This floor joins both ends of a 1.1 kg indoor quadcopter and carries its wheels; one is needed. Positions are from its centre, x forward, y left. On top stand two 6 mm spars at y ±23, with M2 studs at x ±125 and ±139. M2 screws enter the arm roots at x ±154 and ±162, y ±45. Wheel stacks at (±127, ±60) have four 4.8 mm pegs, 1.8 long, at 8 mm pitch. Screws hold locating blocks at x -106 and -94, y ±67.5, the body at x -14 and 112, y ±67.5, and a socket at x 8 and 32, y 66. A 105 x 35 mm battery enters from below at x -82, its lead leaving forward. Drivers must reach (0, -13) and (52 ±15.25, ±15.25), and power leads rise at x 52. Cable ties sit at (0, ±46). Cooling air enters from below. The body's sides stand 145 mm apart. Hard landings put 82 N on each wheel stack.

The pan has to be flat, stiff and full of accurate holes, so I rout it from phenolic laminate, which also insulates under the electronics. At 2 mm thick it swallows the 1.8 mm wheel pegs, which bond into 5 mm holes.

The plate is 292 x 144 mm, which leaves 0.5 mm to each body side. Four tongues, 18 mm wide, reach out to x ±168 to catch the arm-root screws without a longer plate. A 107 x 39 mm well gives the battery 1 mm at each end and 2 mm at each side, and a 23 x 24 mm bay ahead of it lets the lead out. Two bays in each edge admit cooling air.

Stud and root holes are 2.2 mm for M2. Body screws and ties get 3 mm, block and socket screws 2.3 mm, and driver holes 5 mm. The power leads rise through a 24 mm window, and a second one lies at x 88. All outline corners have a 3 mm radius, which a 3 mm cutter follows easily.

CAD program (CadQuery, mm):

```python
"""Floor pan."""

import cadquery as cq

SIDES = (-1, 1)
ROTOR_X = 158
ROTORS = [("front left", 1, 1, -1, -38, 90), ("front right", 1, -1, 1, 2, 112), ("rear right", -1, -1, -1, -13, 85), ("rear left", -1, 1, 1, -10, 90)]
PAN_T = 2
ARM_W = 20
M2_HOLE = 2.2
END_PLATE_W = 100
ROOT_AT = 45
ROOT_PITCH = 8
PAN_L, PAN_W, PAN_R, HEAD_HOLE = 292, 144, 3, 5
PAN_BAYS = [(-72, -24, 38), (37, 72, 31)]  # cut from both edges for cooling air: aft end, fore end, the half width that is left
TONGUE_W, TONGUE_TIP = 18, ROTOR_X + ARM_W / 2  # the pan reaches under each root block
SPAR_Y = 23
KEEL_STUD_XS = (125, 139)
KEEL_WINDOW_D, KEEL_WINDOW_XS = 24, (52, 88)  # the main lead rises through the first
PLANK = 5
DECK_HALF = 72.5
HOUSING = 2  # depth of the housings for formers and blocks
BLOCK_W = 14
BLOCK_XS = (-14, 112)  # clear of the motor wires, which the shell passes on its way down
BLOCK_Y = DECK_HALF + HOUSING - BLOCK_W / 2
SHELL_HOLE = 3
KEY_HOLE = 2.3
KEY_X = -100  # the middle of each locating block, which two screws hold
KEY_PITCH = 12
STUD_PITCH = 8
WHEEL_X = 127
WHEEL_SET_Y = 60
BATTERY_X = -82
BATTERY_L = 105
BATTERY_W = 35
WELL_L, WELL_W, LEAD_BAY = BATTERY_L + 2, BATTERY_W + 4, (23, 24)
XT60_X = 20
XT60_Y = DECK_HALF + PLANK
HOLDER_SCREW = (11.5, 12)
BRANCH_WIRE = 2.3
TIE_T = 1
PDB_X = KEEL_WINDOW_XS[0]
PDB_HOLES = 30.5
ESC_Y = 46
TRIMMER_AT = (0, -13)


def mirrored(x, y):
    return [(a * x, b * y) for a in SIDES for b in SIDES]


KEEL_STUD_SPOTS = [spot for x in KEEL_STUD_XS for spot in mirrored(x, SPAR_Y)]
ROOT_SPOTS = [(end * ROTOR_X + s * ROOT_PITCH / 2, side * ROOT_AT) for _, end, side, *_ in ROTORS for s in SIDES]
PDB_SPOTS = [(PDB_X + x, y) for x, y in mirrored(PDB_HOLES / 2, PDB_HOLES / 2)]
BLOCK_SPOTS = [(x, side * BLOCK_Y) for side in SIDES for x in BLOCK_XS]
KEY_SPOTS = [(KEY_X + s * KEY_PITCH / 2, side * BLOCK_Y) for side in SIDES for s in SIDES]
HOLDER_SPOTS = [(XT60_X + s * HOLDER_SCREW[1], XT60_Y - HOLDER_SCREW[0]) for s in SIDES]
WHEEL_SETS = mirrored(WHEEL_X, WHEEL_SET_Y)
WHEEL_SPOTS = [(x + dx, y + dy) for x, y in WHEEL_SETS for dx, dy in mirrored(STUD_PITCH / 2, STUD_PITCH / 2)]
TIE_SPOTS = [(0, side * ESC_Y + s * (BRANCH_WIRE + TIE_T / 2)) for side in SIDES for s in SIDES]

pan = (
    cq.Workplane("XY")
    .rect(PAN_L, PAN_W)
    .extrude(PAN_T)
    .pushPoints([(0, side * (END_PLATE_W - TONGUE_W) / 2) for side in SIDES])
    .rect(2 * TONGUE_TIP, TONGUE_W)
    .extrude(PAN_T)
)
for aft, fore, waist in PAN_BAYS:
    pan = (
        pan.pushPoints([((aft + fore) / 2, side * PAN_W / 2) for side in SIDES])
        .rect(fore - aft, PAN_W - 2 * waist)
        .cutBlind(PAN_T)
    )
pan = (
    pan.pushPoints([(BATTERY_X, 0)])
    .rect(WELL_L, WELL_W)
    .cutBlind(PAN_T)
    .pushPoints([(BATTERY_X + (WELL_L + LEAD_BAY[0]) / 2, 0)])
    .rect(*LEAD_BAY)
    .cutBlind(PAN_T)
    .edges("|Z")
    .fillet(PAN_R)
    .pushPoints(KEEL_STUD_SPOTS + ROOT_SPOTS)
    .circle(M2_HOLE / 2)
    .cutBlind(PAN_T)
    .pushPoints(KEY_SPOTS + HOLDER_SPOTS)
    .circle(KEY_HOLE / 2)
    .cutBlind(PAN_T)
    .pushPoints(BLOCK_SPOTS + TIE_SPOTS)
    .circle(SHELL_HOLE / 2)
    .cutBlind(PAN_T)
    .pushPoints(PDB_SPOTS + [TRIMMER_AT] + WHEEL_SPOTS)  # for a driver
    .circle(HEAD_HOLE / 2)
    .cutBlind(PAN_T)
    .pushPoints([(x, 0) for x in KEEL_WINDOW_XS])
    .circle(KEEL_WINDOW_D / 2)
    .cutBlind(PAN_T)
)

result = pan
```
